A glue trolley's welded frame needs a place for its air controls, between two upright posts.

Datum: midway between the posts, heights from the ground.
- Posts: 22 mm square steel tubes, inner faces at ±83
- Solenoid valve on the front: M4 screws at x = -4 and 24, 205 high
- Filter-regulator on the back: M4 at x = 31 and 59, 300 high
- Hand lever valve on the back: M4 at x = -64 and -36, 310 high; its lever may be pulled with 50 N, 46 mm from the panel
- The units weigh under 0.25 kg each
- Nobody should need to hold a nut on the far side
- 400 trolleys a year

The posts are steel and already welded, so the panel is a flat plate of S235 welded between them and coated with the frame. It is 166 mm wide, to fit between the posts, and 230 mm high, from 130 to 360, which covers all three units. As a plate between the posts it also stiffens the frame against leaning sideways.

Thickness follows from the screws. The units sit on both faces, so I tap the plate itself and need no nuts. At 4 mm an M4 thread has nearly six turns. A 50 N pull on the lever, 46 mm out, puts 50 x 46 / 28 = 82 N of tension on one screw, which is little for that thread.

The outline is laser cut, without bends, and the six holes are tapped.

The part in OpenSCAD (millimetres):

```openscad
// Air panel.

$fn = 96;

M4 = 4;

TUBE = 22;
POST_X = 94;
AIR_PANEL_Z = [130, 360];
AIR_PANEL_T = 4;
SOLENOID_AT = [10, 205];  // x, z
FILTER_AT = [45, 300];
HAND_VALVE_AT = [-50, 310];
AIR_PART_SCREWS = [[-14, 0], [14, 0]];

module field(x0, x1, y0, y1) {
    translate([x0, y0])
        square([x1 - x0, y1 - y0]);
}

rotate([90, 0, 0])
    linear_extrude(height = AIR_PANEL_T, center = true)
        difference() {
            field(TUBE / 2 - POST_X, POST_X - TUBE / 2, AIR_PANEL_Z[0], AIR_PANEL_Z[1]);
            for (at = [SOLENOID_AT, FILTER_AT, HAND_VALVE_AT], screw = AIR_PART_SCREWS)
                translate(at + screw)
                    circle(d = M4);
        }
```
